- Ties the two side beams of a tracked carrier together at the front and supports the buyer's platform.
- Datum: the machine's centre line, heights from the ground.
- Side beams: inner faces at 585 mm to left and right, from 245 to 305 mm high. Their corners are rounded by 8 mm, so the faces are flat from 253 to 297 mm.
- The platform rests at 305 mm, level with the side beams' tops. Its width and fixing points vary by buyer, but must stay between the tracks.
- Tracks: inner edges at 500 mm to left and right. The beam's ends pass inside their loops, among the wheels.
- Load: half of a 500 kg payload, 2.45 kN, taken at mid-span.
- The underside must stay above 230 mm so that stones pass when the suspension sinks.
- Outdoors, wet and muddy.
- Yearly need: 100.

A closed square section suits a platform whose clamps may sit anywhere between the tracks, and resists the twist between the two sides. I choose 60 × 60 × 4 mm S355 tube, sawn square to 1,170 mm and welded between the side beams. It matches their height, so the tops lie flush and the underside is at 245 mm.

Mid-span bending is 2,450 × 1,170 / 4 = 717 N·m. That gives about 53 MPa through the section with the vent hole, and roughly three times as much at the hole's edge, still under half of the 355 MPa yield.

At the top and bottom walls the side beams' rounded corners leave a groove, 1 mm wide at its root and 8 mm at its mouth, which the weld must fill. The welds close both ends, so a 6 mm hole in the underside lets the hot gas out. The top has no holes; buyers can clamp round the tube, but not on the last 85 mm at each end, where the tracks and their wheels run.

The model, in CadQuery:

```python
"""Front crossbeam. z runs across the machine from its centre line; y is up from the tube's axis, 275 mm above the ground."""

import cadquery as cq

GAUGE = 1230
WALL, TUBE_R = 4, 8
CROSS = 60
BEAM_W = CROSS
FRONT_CROSS_L = GAUGE - BEAM_W
VENT_D = 6  # lets the welding gas out, underneath


def tube(width, height, length):
    outer = cq.Workplane("XY").box(width, height, length).edges("|Z").fillet(TUBE_R)
    inner = (
        cq.Workplane("XY")
        .box(width - 2 * WALL, height - 2 * WALL, length)
        .edges("|Z")
        .fillet(TUBE_R - WALL)
    )
    return outer.cut(inner)


length = FRONT_CROSS_L

vent = (
    cq.Workplane("XZ")
    .workplane(offset=CROSS / 2)
    .circle(VENT_D / 2)
    .extrude(1.5 * WALL, both=True)
)
beam = tube(CROSS, CROSS, length).cut(vent)

result = beam
```
